A robot's thumb must stand off the palm and lean inward, to meet the index finger. Design the piece that carries it on the flat chassis plate.

Datum: centre of the thumb's root axis, x along that axis, z along the thumb, y away from the plate. The plate's face is 17.5 mm from the datum, measured square to it. It is parallel to z, but the root axis is tilted 13° to it, its +x end toward the plate.

Two thumb plates swing beside the piece on a sleeve 3.96 mm in diameter and 6.15 mm long. A link's M2 screw and 5 mm spacer sit on the +x face at y 7.1, z -7.1. M2 x 5 screws come through the 2.5 mm plate at z -2 and -9, 4 mm to the -x side of the point square below the datum, measured along the plate.

A stalled thumb brings 94 N, mainly along z, at the root axis, 17.5 mm above the plate. 300 a year.

The tilt decides the shape. A folded bracket would have to hold 13° and a reamed pivot at once, so I mill the piece from 6061 and cut the angle into its sole. The sides stay parallel for the thumb plates, and only the last cut, with its two tapped holes, needs tilted jaws.

The width is 6 mm, which leaves 0.15 mm of end play on the sleeve. The root hole is reamed to 4 mm. A recess 5.1 mm wide and 0.5 mm deep locates the spacer.

A post 13 mm long in z runs down to the plate. Its leaning centreline meets the plate 4 mm off the point square below the datum, over the screws. At stall the moment is 94 × 17.5 = 1,645 N mm, and the further screw takes 1,645 × 10 / (10² + 3²) = 151 N. The threads are 3.6 mm deep for the 2.5 mm of screw that enters.

CAD program (build123d, mm):

```python
"""Thumb support."""

import math
from build123d import *

COVER_T, CHASSIS_T = 1.5, 2.5
M2 = 2
COVER_Y = -17
BACK_GAP = 20
CHASSIS_Y = COVER_Y + COVER_T + BACK_GAP
SEAT_Y = CHASSIS_Y + CHASSIS_T
NOTCH_Z = -10.5
THUMB_AT = (-38.5, 24.5, 94.5)
THUMB_ROLL = 13
THUMB_PITCH = 10
ANCHOR = (10, 125)
PIVOT_D = 4
SHOULDER_D = 5
RECESS_D, RECESS_H = SHOULDER_D + 0.1, 0.5  # locates the anchor spacer
HUB_R = 3.5
SUPPORT_W = 6
THUMB_POST, THUMB_SCREWS, THUMB_SCREW_X, THUMB_TAP = (1, -12), (-2, -9), -4, 3.6


def polar(radius, angle):
    return Vector(radius * math.sin(math.radians(angle)), radius * math.cos(math.radians(angle)))


def on_side(x, point):
    return Vector(x, point.X, point.Y)


def facing(y):
    """Sketch plane square to y at the given y, with x and z as its axes; a negative extrusion runs toward +y."""
    return Plane.XZ.offset(-y)


THUMB_RISE = THUMB_AT[1] - SEAT_Y
THUMB_ANCHOR = (ANCHOR[0], ANCHOR[1] + THUMB_PITCH)


def rounded_polygon(points, radii):
    with BuildSketch(mode=Mode.PRIVATE) as plate:
        with BuildLine():
            Polyline(*points, close=True)
        make_face()
        for point, radius in zip(points, radii):
            if radius:
                fillet(plate.vertices().sort_by_distance(Vector(point))[0], radius)
    return plate.sketch


def thumb_support_sketch():
    """The post runs on past the chassis here; its oblique sole is cut afterwards."""
    roll = math.radians(THUMB_ROLL)
    sole = -THUMB_RISE / math.cos(roll) - SUPPORT_W / 2 * math.tan(roll) - 0.5
    back = polar(*THUMB_ANCHOR).X + HUB_R
    top, bottom = THUMB_POST
    outline = [(-HUB_R, HUB_R), (-HUB_R - 4, top), (sole, top), (sole, bottom), (0, bottom), (back, NOTCH_Z), (back, -3), (HUB_R, HUB_R)]
    return rounded_polygon(outline, [HUB_R, 4, 0, 0, 3, 3, 3, 3])


THUMB_SOLE = Plane(Rot(Z=THUMB_ROLL) * facing(-THUMB_RISE).location)

with BuildPart() as support:
    with BuildSketch(Plane.YZ):
        add(thumb_support_sketch())
        Circle(PIVOT_D / 2, mode=Mode.SUBTRACT)
        with Locations(polar(*THUMB_ANCHOR)):
            Circle(M2 / 2, mode=Mode.SUBTRACT)
    extrude(amount=SUPPORT_W / 2, both=True)
    with Locations(Plane(on_side(SUPPORT_W / 2, polar(*THUMB_ANCHOR)), z_dir=(1, 0, 0))):
        Hole(RECESS_D / 2, RECESS_H)
    split(bisect_by=THUMB_SOLE, keep=Keep.BOTTOM)
    with BuildSketch(THUMB_SOLE):
        with Locations(*[(THUMB_SCREW_X, z) for z in THUMB_SCREWS]):
            Circle(M2 / 2)
    extrude(amount=-THUMB_TAP, mode=Mode.SUBTRACT)

result = support.part
```
